This metering unit's front, in a switchboard door, shows four lamps, gives access to two ports and carries a clear hinged lid. The door is 3 mm thick and its opening 106.4 × 32.4 mm; from the opening's centre (x right, z up) the lamps sit at x -39, -20, -1 and 18, z -8, a Mini-B plug enters at x 29, z 7, and an upright service port, 22 × 4 mm, at x 46.5, z 0. The circuit board lies 6 mm behind the door's face, with screw holes at x -45, z 8 and x 35, z -8, and the lid's side walls, 32.5 mm apart and 1.5 mm thick, have 2.4 mm holes 3.2 mm in front of the door, at x -49.5 to pivot and at x 48 to catch. It enters from behind, past 1.8 mm deep notches at those holes; 3,000 a year.

The lid turns on an axis 3.2 mm in front of the door, so the face is a shallow box that stands 5 mm proud and offers side walls to hinge on. Round stubs of 2.2 mm stick out 1.7 mm on each side and fill the lid's walls. At the other end, domes 0.8 mm high snap into the lid's holes; they hold by about 0.6 mm, which needs a trial with a fingernail.

A flange 2 mm thick and 2.5 mm wide bears on the back of the door, so a pull on the lid or plug cannot draw the face out forwards. Two bosses reach back to the board's plane and take its screws directly, which keeps lamps and ports in line with their openings. The plug's opening, 11.5 × 9 mm, lets the body of the plug in, not just its tip.

It is injection moulded in PC-ABS V0 with 2 mm walls, and two slides form the stubs and domes.

The part in build123d (millimetres):

```python
"""Module face. The centre of the door's opening is at x 351, z 164; the door's face is y = 0, and y runs to the rear."""

from contextlib import contextmanager
from math import radians, tan
from build123d import *

WALL = 3
RIM = 2.5
DRAFT = 0.6
ROOT = 1
SMALL_ROOT = 0.75
SMALL_BOSS = 8.5
SMALL_PILOT = 3.4
FACE = (298, 404, 148, 180)
FACE_Y = -5
LAMPS, USB, SERVICE_PORT = [(312 + 19 * i, 156) for i in range(4)], (380, 171), (397.5, 164)
LID_PIVOT = (301.5, -3.2)
LID_CATCH_X = 399
LID_HOLE = 2.4
LID_DOME = (1.5, 0.8)
BOARD_Y = (6, 7.6)
BOARD_SCREWS = [(306, 172), (386, 156)]
SLOPE = tan(radians(DRAFT))
PLANES = {"X": Plane.YZ, "Y": Plane.XZ, "Z": Plane.XY}
OUT = Mode.SUBTRACT


@contextmanager
def pad(axis, start, end, lean=0, mode=Mode.ADD, within=None, root=0, nose=0):
    """Extrudes the sketch of its block along an axis; with lean (draft) it narrows from start to end.
    root is the radius in which it meets the piece, nose the radius round its end."""
    way = getattr(Axis, axis).direction
    with BuildSketch(Plane(way * start, PLANES[axis].x_dir, PLANES[axis].z_dir), mode=Mode.PRIVATE) as drawn:
        yield
    bodies = [Solid.extrude(face, way * (end - start)) for face in drawn.sketch.faces()]
    if lean:
        neutral = Plane(way * start, z_dir=way * (end - start))
        bodies = [b.draft([f for f in b.faces() if abs(f.normal_at().dot(way)) < 0.5], neutral, lean) for b in bodies]
    if nose:
        bodies = [b.fillet(nose, b.faces().sort_by(Axis((0, 0, 0), way * (end - start)))[-1].edges()) for b in bodies]
    add([b & within for b in bodies] if within else bodies, mode=mode)
    if root:
        round_root(root)


def round_root(radius):
    """Fillets the inside corners that the last feature made."""
    new, normals = set(edges(Select.LAST)), {}
    for face in faces():
        for edge in (e for e in face.edges() if e in new):
            normals.setdefault(edge, []).append(face.normal_at(edge @ 0.5))
    fillet([edge for edge, sides in normals.items() if sides[0].cross(sides[-1]).dot(edge % 0.5) < -0.5], radius)


def pocket(axis, start, end, lean=0, nose=0):
    return pad(axis, start, end, lean, OUT, nose=nose)


def rect(u0, u1, v0, v1, r=0, grow=0, mode=Mode.ADD):
    size = abs(u1 - u0) + 2 * grow, abs(v1 - v0) + 2 * grow
    with Locations(((u0 + u1) / 2, (v0 + v1) / 2)):
        RectangleRounded(*size, r, mode=mode) if r else Rectangle(*size, mode=mode)


def rects(places, width, height, mode=Mode.ADD):
    with Locations(*places):
        Rectangle(width, height, mode=mode)


def discs(places, diameter, mode=Mode.ADD):
    with Locations(*places):
        Circle(diameter / 2, mode=mode)


def slots(places, length, width, turn=0):
    with Locations(*places):
        SlotOverall(length, width, rotation=turn)


def bosses(places, start, end, depth, diameter=SMALL_BOSS, pilot=SMALL_PILOT, root=0):
    with pad("Y", start, end, DRAFT, root=root):
        discs(places, diameter + 2 * SLOPE * abs(end - start))
    with pocket("Y", end, end + (depth if start > end else -depth), DRAFT):
        discs(places, pilot + SLOPE * depth)


with BuildPart() as face:
    with pad("Y", WALL, FACE_Y, DRAFT):
        rect(*FACE, r=1)
    fillet(face.edges().group_by(Axis.Y)[0], 0.5)
    with pad("Y", WALL, WALL + 2):
        rect(*FACE, r=2, grow=RIM)
    with pad("Z", FACE[2] - 1.7, FACE[3] + 1.7):  # the lid's pivots and domed catches
        discs([LID_PIVOT], LID_HOLE - 0.2)
    with Locations(*[(LID_CATCH_X, LID_PIVOT[1], z + s * (LID_DOME[0] - LID_DOME[1])) for z, s in zip(FACE[2:], (1, -1))]):
        Sphere(LID_DOME[0])
    with pocket("Y", WALL + 2, FACE_Y + 2, DRAFT, nose=ROOT):
        rect(*FACE, r=1.5, grow=-2)
    bosses(BOARD_SCREWS, FACE_Y + 2, BOARD_Y[0], 9, 6, 2.3, SMALL_ROOT)
    with pocket("Y", FACE_Y, FACE_Y + 2):
        discs(LAMPS, 2.5)
        rects([USB], 11.5, 9)  # takes the body of a Mini-B plug
        slots([SERVICE_PORT], 22, 4, 90)

result = face.part
```
